Needed: the front plate of a laboratory shaker, carrying its speed meter, speed control and timer, with a scale round each knob.

Datum: middle of the plate; x to the right, y up.
- It lies on a recessed wall 91 mm high, over an opening of 229 x 74 mm. The wall is at least 277 mm wide, with its side edges rounded to 5.5 mm.
- Two M4 screws, at (±126.5, 0).
- Meter at (-87, 1.5): 44 mm barrel, M3 studs at (-22, 22) and (22, -22) from its middle.
- Speed control at (-1, 0): M8 bush, with a locating tab 11.5 mm to its right. Travel 280 degrees, even about the top.
- Timer at (80.5, 0): 6 mm spindle, M3 screws 11 mm to either side. It runs 300 degrees clockwise from the top for 60 minutes, and 30 degrees back for "hold".
- Knob skirts are 37 mm across.
- An M4 press-in earth stud goes at (-109, -20.5).
- Marks must survive wiping with ethanol.
- 1,000 a year.

Everything here is flat, so the plate is 2 mm 5052 aluminium, laser-cut, tumbled, painted black and then engraved. There is no bend and no forming tool.

At 266 x 87 mm it stays on the flat between the rounded edges, leaves 2 mm above and below in the recess and covers the opening by 6.5 mm at top and bottom and 18.5 mm at each side. The corners have a 3 mm radius.

The holes follow the instruments with a little room: 45 mm for the meter's barrel, 8.3 mm for the speed control's bush and the timer's spindle, 3.4 mm for M3 and 5 mm for the M4 screws. A 3 mm hole takes the speed control's tab, so its body can't turn with the knob. The earth stud is pressed into a 4 mm hole. This hole, and a circle 10 mm across round it on the back, are masked from the paint, so that stud and lug touch bare metal.

The scales are engraved 0.3 mm deep, because wiping can't remove a groove. Cut through the paint, they show as bare metal on black. The marks run from 20 to 27 mm radius, starting 1.5 mm outside the knob's skirt. Speed has 11 marks over its 280 degrees. The timer has 13, one every 5 minutes, and one more for "hold".

CAD program (FreeCAD, mm):

```python
"""Control panel."""

import FreeCAD as App
import Part
from FreeCAD import Vector

PANEL_W, PANEL_H, PANEL_T, PANEL_R = 266, 87, 2, 3
PANEL_SCREWS = [(-126.5, 0), (126.5, 0)]
METER_AT, SPEED_AT, TIMER_AT = (-87, 1.5), (-1, 0), (80.5, 0)
SPEED_TURN, TIMER_TURN, TIMER_HOLD = 280, 300, 30
SPEED_TICKS = [90 + SPEED_TURN / 2 - k * SPEED_TURN / 10 for k in range(11)]
TIMER_TICKS = [90 + TIMER_HOLD] + [90 - k * TIMER_TURN / 12 for k in range(13)]
TICK_IN, TICK_OUT, TICK_W, TICK_DEEP = 20, 27, 0.8, 0.3
METER_BARREL = 44
METER_STUDS, PANEL_STUD = [(-22, 22), (22, -22)], (-22, -22)  # from the meter's middle
POT_TAB = 11.5
TIMER_SCREW = 11


def panel_holes():
    """(x, y, diameter) of each hole in the control panel."""
    mx, my = METER_AT
    return [*((*p, 5) for p in PANEL_SCREWS), (mx, my, METER_BARREL + 1), *((mx + x, my + y, 3.4) for x, y in METER_STUDS),
            (mx + PANEL_STUD[0], my + PANEL_STUD[1], 4), (*SPEED_AT, 8.3), (SPEED_AT[0] + POT_TAB, SPEED_AT[1], 3),
            (*TIMER_AT, 8.3), *((TIMER_AT[0] + side * TIMER_SCREW, TIMER_AT[1], 3.4) for side in (-1, 1))]


panel = Part.makeBox(PANEL_W, PANEL_H, PANEL_T, Vector(-PANEL_W / 2, -PANEL_H / 2, -PANEL_T))
corners = [e for e in panel.Edges if e.BoundBox.ZLength > PANEL_T / 2]
panel = panel.makeFillet(PANEL_R, corners)

holes = [Part.makeCylinder(d / 2, PANEL_T + 2, Vector(x, y, -PANEL_T - 1)) for x, y, d in panel_holes()]
panel = panel.cut(holes)

tick = Part.makeBox(TICK_OUT - TICK_IN, TICK_W, TICK_DEEP, Vector(TICK_IN, -TICK_W / 2, -TICK_DEEP))
marks = []
for dial, ticks in ((SPEED_AT, SPEED_TICKS), (TIMER_AT, TIMER_TICKS)):
    for a in ticks:
        marks.append(tick.rotated(Vector(0, 0, 0), Vector(0, 0, 1), a).translated(Vector(*dial, 0)))
panel = panel.cut(marks)

result = panel
Part.show(result)
```
